Two of these stand 196 mm apart on the base of a benchtop pipetting workstation and hold its press drive. In mm, y runs rearward from the column's front, z up from the base.
- Base: M6 screws at y 14, 80, 146 enter 13.5 deep.
- Drive plate on top, at z 445: M6 screws at y 34 and 70 enter 10 deep.
- Upright between them, y 84.5 to 99.5: M6 threads at y 92, z 135, 225, 315, 405.
- Front cover, against the inner faces: M4 nuts at y 14, z 75, 240, 405.
- One side carries two M8 x 1 sensors facing inward at y 64, z 329 and 408; their leads go round to a board behind the upright at z 355.
- The head pushes up with 1,000 N at y -63, shared equally.
- People lean on the front with 50 N.
- 400 a year.

Both the press force and a leaning person try to tip the column rearward, so the frame is a plate standing edge-on to them: 156 mm deep, 445 high and 12 thick. It is milled from aluminium 6061-T6 and anodised.

The front foot screw works hardest. If it alone held the frame down about its rear edge, it would carry 500 x 223 / 146 = 764 N, or 38 MPa in an M6 thread. The 12 mm thickness leaves 3 mm of metal on each side of the M6 threads in the top and bottom edges.

The upright and cover screws pass straight through, and the sensors screw into threads through the plate. Since every hole in the faces goes right through, one part serves left and right; on one side the sensor threads stay empty.

A 36 x 90 mm window behind the upright, level with the board, lets the sensor leads back in. Its corners have a 12 mm radius for the cutter.

The model, in CadQuery:

```python
"""Side frame."""

import cadquery as cq

PITCH = {3: 0.5, 4: 0.7, 5: 0.8, 6: 1, 8: 1.25}
CLEARANCE = {3: 3.4, 4: 4.5, 5: 5.5, 6: 6.6}
FOOT_H = 17
BASE_T = 18
DECK = FOOT_H + BASE_T
SLOT_Z = (183, 480)
NEST_DEPTH = 3
TRAY = (624, 104, 12)
TRAY_Z = 78
NEST_Z = TRAY_Z + TRAY[2] - NEST_DEPTH
STAND_SEAT = 51
RACK = (121.6, 85, 8)
TIP_COLLAR = 8
TIP_SEAT = 6
BLOCK_Z = 237
NOZZLE_L = 20
PLATE = 12
FRAME_Y = (4, 160)
FRAME_TOP = SLOT_Z[1]
UPRIGHT_T = 15
LIP = 1.5  # the lift rails are let into the upright's front by this much
SADDLE_Y = 58
SADDLE_TOP = 443
SADDLE_EAR = 20
SCREW_Y = 34
SEAT_GAP = 4
DRIVE_T = 15
SENSOR_M = 8
BOARD_Z = 390
RAIL_BLOCK_H = 16  # MGN15H


def row(count, step, middle=0):
    return [middle + step * (k - (count - 1) / 2) for k in range(count)]


LIFT_RAIL_Y = SADDLE_Y + PLATE + RAIL_BLOCK_H
UPRIGHT_Y = LIFT_RAIL_Y - LIP
BAY_Y = UPRIGHT_Y + UPRIGHT_T
RACK_Z = NEST_Z + STAND_SEAT
TIP_Z = RACK_Z + RACK[2]
PICK_UP = TIP_Z + TIP_COLLAR - TIP_SEAT - (BLOCK_Z - NOZZLE_L)

FRAME_SCREWS = [(0, y) for y in (14, 80, 146)]
DRIVE_PLATE_SCREWS = [(0, y) for y in (SCREW_Y, 70)]
UPRIGHT_SCREWS = [(UPRIGHT_Y + UPRIGHT_T / 2, z - DECK) for z in row(4, 90, 305)]
FRONT_SCREWS = [(14, z - DECK) for z in row(3, 165, 275)]
SENSORS = [  # lift home, tip seating
    (SADDLE_Y + PLATE / 2, z - DECK)
    for z in (SADDLE_TOP, SADDLE_TOP - SADDLE_EAR + PICK_UP + TIP_SEAT + SEAT_GAP)
]


def drill(z, spots, d, depth):
    """Vertical holes from height z; a negative depth goes down."""
    return cq.Workplane("XY", origin=(0, 0, z)).pushPoints(spots).circle(d / 2).extrude(depth)


def tap(z, spots, m, depth, way):
    thread = drill(z, spots, m, way * depth)
    return thread.union(drill(z, spots, m - PITCH[m], way * (depth + 3 * PITCH[m])))


def cross_holes(spots, d):
    """Holes through the thickness of the plate."""
    return cq.Workplane("YZ").pushPoints(spots).circle(d / 2).extrude(PLATE, both=True)


frame = (
    cq.Workplane("YZ")
    .moveTo(FRAME_Y[0], 0)
    .rect(FRAME_Y[1] - FRAME_Y[0], FRAME_TOP - DECK, centered=False)
    .extrude(PLATE / 2, both=True)
)

# for the sensors' leads
window = (
    cq.Workplane("YZ")
    .center(BAY_Y + 27, BOARD_Z - DECK)
    .rect(36, 90)
    .extrude(PLATE, both=True)
    .edges("|X")
    .fillet(12)
)

result = (
    frame.cut(window)
    .cut(tap(0, FRAME_SCREWS, 6, 25 - 11.5 + 2 * PITCH[6], 1))
    .cut(tap(FRAME_TOP - DECK, DRIVE_PLATE_SCREWS, 6, 25 - DRIVE_T + 2 * PITCH[6], -1))
    .cut(cross_holes(UPRIGHT_SCREWS, CLEARANCE[6]))
    .cut(cross_holes(FRONT_SCREWS, CLEARANCE[4]))
    .cut(cross_holes(SENSORS, SENSOR_M))
)
```
